Between the clear lens and the glass of a small display lies a gap of 0.68 mm, which must stay free of dust and must not let the lens knock on the glass in a 1 m drop. The lens is 27.4 x 15.2 mm. Measured from its centre, the glass reaches 13.35 mm to each side, 7.45 mm up and well below the lens. The lit area is 21.7 x 10.9 mm, and the window in front is 23.5 x 12.6 mm; both are centred on the lens. The display is held by two small screws, so the part may push it back with no more than 5 N. Quantity: 20,000 a year.

Dust needs an unbroken frame, and the light screws need a soft one. Very soft adhesive urethane foam meets both, and a steel-rule die cuts it on its liner.

The outline is that of the lens, 27.4 x 15.2 mm, so the lens's edges serve to place it. The opening is 23.9 x 12.6 mm. That keeps the foam about 1 mm off the lit area all round, and at the sides 0.2 mm behind the window's edge, out of sight. The rim is 1.75 mm wide at the sides and 1.3 mm at top and bottom.

Foam of 1.0 mm is squeezed by 32% in the 0.68 mm gap, which takes up tolerances on both faces. The glass ends 0.35 mm inside the foam's edge at each side and 0.15 mm inside it at the top, so 101 mm² of the foam is squeezed. At 15 kPa over that area it pushes with 1.5 N, under a third of what is allowed.

The model, in OpenSCAD:

```openscad
// Window gasket.

$fn = 96;

WINDOW = [23.5, 12.6];
LENS = [27.4, 15.2];
GASKET_T = 1.0;
GASKET_OPENING = [WINDOW[0] + 0.4, WINDOW[1]];
CUT_R = 0.8;

module rounded_rectangle(size, r) {
    offset(r = r)
        square([size[0] - 2 * r, size[1] - 2 * r], center = true);
}

module flat(size, thickness, opening) {
    linear_extrude(height = thickness)
        difference() {
            rounded_rectangle(size, CUT_R);
            rounded_rectangle(opening, CUT_R / 2);
        }
}

flat(LENS, GASKET_T, GASKET_OPENING);
```
